This piece turns 355° on a camera's body, carries its 0.12 kg head and leads up a 2.7 mm cable with an 11.8 × 3.2 mm plug fitted. On the vertical pan axis (mm, heights from the table) it meets a motor shaft 5 thick with flats 3 apart (93.5 to 99.5), a plate below 96.5 with a 9.8 hole, a split shelf (107.5 to 108.4) whose 34.3 hole is coned 30° at the top, a stop at the back from radius 22.8, a 35.4 hole at 118 and an 11.5 slot in the head's floor (119 to 121); on the tilt axis at 164, a bush of 8.2 bore from 4.7 to one side and, opposite, a 24 × 19 motor whose ears, 31 apart and 7 behind the axis, face inward at 16.2. On the motor's side a cover, 2 thick at its two 2.2 screws (at 133 and 139.5, 2.5 in front of the pan axis), shuts the cable in. Hands push with 25 N at 164 and twist with 1.2 N m; 60,000 a year.

One ABS moulding keeps both axes square to each other. A 34 mm groove traps the split shelf between two flanges, so the body takes the push and the motor only turns. The stop's tooth is 8.5 mm high and 1.5 mm thick at radius 22.8. With 49 N at its tip, 1.8 mm further out, it is stressed most halfway between, where it is 1 mm thick: 31 MPa.

Below the disc, a drum 35 mm across inside holds a loose turn of cable. A 4 × 12.6 mm window passes the plug. The 9 × 15 mm post clears the head's slot by 1.25 mm a side and is open on one side above 129, so the cable can be laid in.

A bare channel with its 1.3 mm wall would reach about 118 MPa in twist. Two ribs, 5 mm deep, with crossed braces stiffen its back, starting above the head's floor. A half ring round the motor ties its two screw bosses to the hub. Crush ribs in the socket take up the shaft's play.

CAD program (FreeCAD, mm):

```python
"""Neck rotor."""

import math
import FreeCAD as App
import Part
from FreeCAD import Vector

WALL = 2
DRAFT = 0.7
WEB_DRAFT = 0.55
PLAY = 0.1  # on each side of a piece that is shut in
SCREW_D = 2.2
SHORT_SCREW = 6.5
PILOT_D = 1.7
BOSS_D = 4.4
PAN_RANGE = 355
HEAD_Z = 164
CAN_D = 24
CAN_OFFSET = 7
EAR_SPAN = 31
EAR_THICK = 0.8
SHAFT_D = 5
SHAFT_FLATS = 3
SHAFT_LENGTH = 9.5
FLATS_FROM = 3.5
CRUSH_D, CRUSH_SPAN, CRUSH = 0.8, 2.8, 0.05  # ribs in the shafts' sockets, and how far the flats crush each
PAN_MOTOR_Z, TILT_MOTOR_X = 90, 17
JOURNAL_D = 8
JOURNAL_LENGTH = 5
NECK_Z = 118
DISC_D = 34
POST_WIDTH, POST_DEPTH, POST_WALL, POST_TOP = 9, 15, 1.3, 143
POST_FOOT, POST_SCREWS, POST_SCREW_Y, HUB_WALL = 129, (133, 139.5), -2.5, 2.2  # the post has its full section up to its foot's top
POST_RIB_Y, POST_RIB_THICK, POST_RIB_HEIGHT, POST_RIB_Z = 4.5, 1.6, 5, (123.5, 128, 150, 157.5)
BRACE_Z, BRACE_PITCH, BRACE_BAYS = 125, 10, 3  # crossed braces between the post's ribs
CRADLE_PLAY, CRADLE_WALL, CRADLE_X = 0.5, 1.3, 15.5  # half ring round the tilt motor: play and wall at its mouth, and where that lies
DISC_RIB, DISC_RIB_X, DISC_RIB_Y, DISC_RIB_Z = 1.6, 3, 7.2, (110, 113)
SHAFT_HUB = (8.6, 5.4)
SKIRT_R, SKIRT_WALL, SKIRT_Z = 19.4, 1.8, (97, 103.5, 105.5)  # drum round the harness's loose turn
FLANGES = [(17, 110.6), (19.4, 110.2), (19.4, 109.3), (17, 107.9), (17, 107.1), (19.4, 106.8)]
STOP_R, STOP_LAP, STOP_TIP, STOP_ROOT, STOP_TOP = 22.8, 1.8, 0.5, 4, 105.5  # wedge-shaped teeth that meet flank to flank
HARNESS_HOLE_D = 3.2
HARNESS_Y = 4.5
PLUG_WINDOW_X, PLUG_WINDOW_Y = (4.6, 8.6), 6.3  # passes the harness's 8-way PicoBlade plug, 11.8 x 3.2
X, Y, Z = Vector(1, 0, 0), Vector(0, 1, 0), Vector(0, 0, 1)


def tan(angle):
    return math.tan(math.radians(angle))


def polygon(points):
    """A flat face between corners."""
    corners = [Vector(*p) for p in points]
    return Part.Face(Part.makePolygon([*corners, corners[0]]))


def block(x, y, z, along="z", draft=0.0):
    """A box between limits. It has these sizes at the first limit of the axis `along`, and widens from there by the draft."""
    k, spans = "xyz".index(along), [x, y, z]
    (u0, u1), (v0, v1) = sorted(spans[(k + 1) % 3]), sorted(spans[(k + 2) % 3])
    ends = []
    for w, g in zip(spans[k], (0, abs(spans[k][1] - spans[k][0]) * tan(draft))):
        corners = [(w, u0 - g, v0 - g), (w, u1 + g, v0 - g), (w, u1 + g, v1 + g), (w, u0 - g, v1 + g)]
        ends.append([tuple(c[(i - k) % 3] for i in range(3)) for c in corners])
    a, b = ends
    return Part.Solid(Part.Shell([polygon(p) for p in (a, b, *([a[i - 1], a[i], b[i], b[i - 1]] for i in range(4)))]))


def rod(at, way, *stations):
    """A round feature along `way`, revolved through stations of (distance, diameter)."""
    outline = [(0, 0, stations[0][0]), *((d / 2, 0, s) for s, d in stations), (0, 0, stations[-1][0])]
    shape = polygon(outline).revolve(Vector(0, 0, 0), Z, 360)
    shape.Placement = App.Placement(Vector(*at), App.Rotation(Z, way))
    return shape


def prism(outline, along, limits):
    """An outline in (y, z), (x, z) or (x, y), extruded along x, y or z between two limits."""
    k = "xyz".index(along)
    return polygon([(*p[:k], limits[0], *p[k:]) for p in outline]).extrude((X, Y, Z)[k] * (limits[1] - limits[0]))


def boss(at, way, length):
    """A drafted boss with its end at `at` and its root along `way`."""
    return rod(at, way, (0, BOSS_D), (length, BOSS_D + 2 * length * tan(DRAFT)))


def pilot(at, way, depth):
    """The cored hole of a thread-forming screw, with its lead-in."""
    return rod(at, way, (-0.5, SCREW_D), (0, SCREW_D), (0.4, PILOT_D + 0.06), (depth, PILOT_D + 0.06 - 2 * depth * tan(0.55)))


def shaft_hub(z0, z1):
    """The drafted hub on the pan shaft, with round ends."""
    low = SHAFT_HUB[1] / 2
    high, reach = low + (z1 - z0) * tan(WEB_DRAFT), SHAFT_HUB[0] / 2 - low
    middle = prism([(-low, z0), (low, z0), (high, z1), (-high, z1)], "x", (-reach, reach))
    half_cone = Part.makeCone(low, high, z1 - z0, Vector(0, 0, 0), Z, 180)
    ends = [half_cone.rotated(Vector(0, 0, 0), Z, -90 * s).translated(Vector(s * reach, 0, z0)) for s in (-1, 1)]
    return middle.fuse(ends).removeSplitter()


def shaft_socket(z, depth):
    """The seat for the stepper's flatted shaft (5, with 3 across flats). The flats face along y, and press on two crush ribs each."""
    across = SHAFT_FLATS + 0.1
    socket = Part.makeCylinder(SHAFT_D / 2 + 0.08, depth, Vector(0, 0, z))
    socket = socket.common(Part.makeBox(2 * SHAFT_D, across, depth, Vector(-SHAFT_D, -across / 2, z)))
    ribs = [(k * CRUSH_SPAN / 2, s * (SHAFT_FLATS / 2 - CRUSH + CRUSH_D / 2), z) for s in (-1, 1) for k in (-1, 1)]
    socket = socket.cut([rod(rib, Z, (0.4, CRUSH_D / 2), (1, CRUSH_D), (depth + 1, CRUSH_D)) for rib in ribs])
    return socket.fuse(rod((0, 0, z), Z, (-0.5, SHAFT_D + 0.1), (0, SHAFT_D + 0.1), (0.6, SHAFT_FLATS - 0.2))).removeSplitter()


def post(side, z, wall=0.0):
    """Half of the neck post, or of the room in it."""
    w, y, height = POST_WIDTH / 2 - wall, (POST_DEPTH - POST_WIDTH) / 2, z[1] - z[0]
    a, b, c, d = Vector(w, -y, z[0]), Vector(w, y, z[0]), Vector(-w, y, z[0]), Vector(-w, -y, z[0])
    outline = Part.Wire([
        Part.LineSegment(a, b).toShape(),
        Part.Arc(b, Vector(0, y + w, z[0]), c).toShape(),
        Part.LineSegment(c, d).toShape(),
        Part.Arc(d, Vector(0, -y - w, z[0]), a).toShape(),
    ])
    lap = 1 if wall else 0
    other_half = Part.makeBox(POST_WIDTH, 2 * POST_DEPTH, height, Vector(-POST_WIDTH - lap if side > 0 else lap, -POST_DEPTH, z[0]))
    return Part.Face(outline).extrude(Z * height).cut(other_half)


def foot_cores():
    """The three hollows in the post's foot, of which the rear one takes the harness; the window for its plug, and the slot that joins the two."""
    bores = [rod((0, y, 0), Z, (PAN_MOTOR_Z, HARNESS_HOLE_D + 0.7), (top, HARNESS_HOLE_D - 0.05)) for y, top in ((HARNESS_Y, POST_FOOT + 0.3), (-HARNESS_Y, POST_FOOT - 1.5))]
    down = (NECK_Z, DISC_RIB_Z[1] - 1)
    window = block(PLUG_WINDOW_X, (-PLUG_WINDOW_Y, PLUG_WINDOW_Y), down, "z", WEB_DRAFT)
    slot = block((0, PLUG_WINDOW_X[0] + 1), (HARNESS_Y - HARNESS_HOLE_D / 2, HARNESS_Y + HARNESS_HOLE_D / 2), down, "z", WEB_DRAFT)
    return [*bores, window, slot, block((-2, 2), (CRUSH - SHAFT_FLATS / 2, SHAFT_FLATS / 2 - CRUSH), (PAN_MOTOR_Z + SHAFT_LENGTH, POST_FOOT - 3.5), "z", -0.5)]


def stop_flank(r):
    """Half the thickness of a stop's tooth at radius r, where it meets the other tooth's tip."""
    return r * math.radians(180 - PAN_RANGE / 2) - STOP_TIP / 2


def post_ribs():
    """Two ribs up the post and the crossed braces between them. They bear the twist when a hand turns the head against the pan stop."""
    root, crest, half = POST_WALL - PLAY - POST_WIDTH / 2, -POST_WIDTH / 2 - POST_RIB_HEIGHT, POST_RIB_THICK / 2
    reach, slant = math.hypot(POST_RIB_Y, BRACE_PITCH / 2), math.degrees(math.atan2(POST_RIB_Y, BRACE_PITCH / 2))
    brace = block((crest, root), (-half, half), (-reach, reach), "x", DRAFT)
    ribs = [block((crest, root), (s * POST_RIB_Y - half, s * POST_RIB_Y + half), (NECK_Z, HEAD_Z), "x", DRAFT) for s in (-1, 1)]
    ribs += [brace.rotated(Vector(0, 0, 0), X, s * slant).translated(Z * (BRACE_Z + (k + 0.5) * BRACE_PITCH)) for k in range(BRACE_BAYS) for s in (-1, 1)]
    limits = prism(list(zip((root, crest, crest, root), POST_RIB_Z)), "y", (-POST_DEPTH, POST_DEPTH))
    return ribs[0].fuse(ribs[1:]).removeSplitter().common(limits)


def motor_cradle():
    """A half ring round the front of the tilt motor, which ties the two bosses to each other and to the hub."""
    bore, root = CAN_D / 2 + CRADLE_PLAY, HUB_WALL / 2 - POST_WIDTH / 2
    lean = (CRADLE_X - root) * tan(DRAFT)
    outline = [(CRADLE_X, bore), (CRADLE_X, bore + CRADLE_WALL), (root, bore + CRADLE_WALL + lean), (root, bore - lean)]
    return polygon([(x, CAN_OFFSET, HEAD_Z + z) for x, z in outline]).revolve(Vector(0, CAN_OFFSET, HEAD_Z), X, 180)


r, outside, ears = DISC_D / 2, -POST_WIDTH / 2, [(CAN_OFFSET, HEAD_Z + s * EAR_SPAN / 2) for s in (-1, 1)]
socket_z, ear_x = PAN_MOTOR_Z + FLATS_FROM, TILT_MOTOR_X - EAR_THICK
disc = [(0, NECK_Z + 0.1), (r - 0.6, NECK_Z + 0.1), (r, NECK_Z - 0.6), *FLANGES, (SKIRT_R, SKIRT_Z[0]), *zip((SKIRT_R - SKIRT_WALL, SKIRT_R - SKIRT_WALL - 0.1, r - 1.5), SKIRT_Z),
        (r - 1.7, NECK_Z - WALL), (0, NECK_Z - WALL)]
rotor = polygon([(0, -d, z) for d, z in disc]).revolve(Vector(0, 0, 0), Z, 360)
rotor = rotor.cut(prism([(-20, NECK_Z - 20 * tan(DRAFT)), (0, NECK_Z), (20, NECK_Z - 20 * tan(DRAFT)), (20, 125), (-20, 125)], "y", (-20, 20)))

# the stop's tooth, the hub on the pan shaft, and the ribs under the disc
tooth = [(STOP_ROOT / 2, 0.8 - SKIRT_R), (STOP_ROOT / 2, 2 - STOP_R), (stop_flank(STOP_R), -STOP_R), (STOP_TIP / 2, -STOP_R - STOP_LAP)]
under = [prism([*tooth, *((-x, y) for x, y in tooth[::-1])], "z", (SKIRT_Z[0], STOP_TOP))]
under += [shaft_hub(socket_z, NECK_Z - 1)]
under += [block((1 - r, 0), (-DISC_RIB / 2, DISC_RIB / 2), (DISC_RIB_Z[0], NECK_Z - 1), "z", DRAFT)]
under += [block((DISC_RIB_X, r - 2.5), (s * DISC_RIB_Y - DISC_RIB / 2, s * DISC_RIB_Y + DISC_RIB / 2), (DISC_RIB_Z[0], NECK_Z - 1), "z", DRAFT) for s in (-1, 1)]
under += [block((s * DISC_RIB_X - DISC_RIB / 2, s * DISC_RIB_X + DISC_RIB / 2), (1.2 - r, r - 1.2), (DISC_RIB_Z[1], NECK_Z - 1), "z", DRAFT) for s in (-1, 1)]
rotor = rotor.fuse(under).removeSplitter()
rotor = rotor.cut(shaft_socket(socket_z, SHAFT_LENGTH - FLATS_FROM + 0.3))
rotor = rotor.fuse([post(-1, (NECK_Z - 0.5, POST_TOP)), post(1, (NECK_Z - 0.5, POST_FOOT + 1))]).removeSplitter()
above_foot = prism([(-9, POST_FOOT + 9 * tan(DRAFT)), (9, POST_FOOT - 9 * tan(DRAFT)), (9, POST_TOP + 1), (-9, POST_TOP + 1)], "y", (-9, 9))
room = post(-1, (NECK_Z, POST_TOP + 1), POST_WALL).fuse(block((0, 8), (-8, 8), (NECK_Z, POST_TOP + 1))).removeSplitter()
rotor = rotor.cut(above_foot.common(room))

# hub for the tilt motor, with the journal, the motor's cradle and the ribs that run down the post
hub = [(0.0075 - POST_DEPTH / 2, POST_TOP - 0.01), (POST_DEPTH / 2 - 0.0075, POST_TOP - 0.01), (POST_DEPTH / 2, POST_TOP),
       (CAN_OFFSET + 3.5, ears[0][1] - 1), (CAN_OFFSET + 3.5, ears[1][1] + 2), (CAN_OFFSET + 1.5, ears[1][1] + 3.8),
       (CAN_OFFSET - 3, ears[1][1] + 3.8), (-POST_DEPTH / 2, HEAD_Z + 6), (-POST_DEPTH / 2, POST_TOP)]
rotor = rotor.fuse(prism(hub, "x", (outside, outside + HUB_WALL))).removeSplitter()
rotor = rotor.fuse(rod((outside, 0, HEAD_Z), -X, (-1, JOURNAL_D), (0, JOURNAL_D), (JOURNAL_LENGTH - 0.4, JOURNAL_D - PLAY), (JOURNAL_LENGTH, JOURNAL_D - 0.8))).removeSplitter()
rotor = rotor.fuse([boss((ear_x, y, z), -X, ear_x - outside - 1) for y, z in ears]).removeSplitter()
rotor = rotor.fuse([motor_cradle(), post_ribs()]).removeSplitter()
rotor = rotor.fuse([boss((POST_WIDTH / 2 - WALL, POST_SCREW_Y, z), -X, POST_WIDTH - WALL - 0.8) for z in POST_SCREWS]).removeSplitter()
holes = [rod((outside, 0, HEAD_Z), -X, (-HUB_WALL - 1, JOURNAL_D - 2.9), (JOURNAL_LENGTH + 1, JOURNAL_D - 3.2)), *foot_cores()]
holes += [block((0, POST_WIDTH), (HARNESS_Y - HARNESS_HOLE_D / 2, HARNESS_Y + HARNESS_HOLE_D / 2), (NECK_Z, POST_FOOT + 0.1), "x", DRAFT)]  # the harness is laid in here
holes += [pilot((ear_x, y, z), -X, SHORT_SCREW + 2) for y, z in ears]
holes += [rod((ear_x, y, z), -X, (SHORT_SCREW + 1, SCREW_D), (ear_x - outside + 1, SCREW_D + 0.4)) for y, z in ears]
holes += [pilot((POST_WIDTH / 2 - WALL, POST_SCREW_Y, z), -X, 5.8) for z in POST_SCREWS]

result = rotor.cut(holes).removeSplitter()
Part.show(result)
```
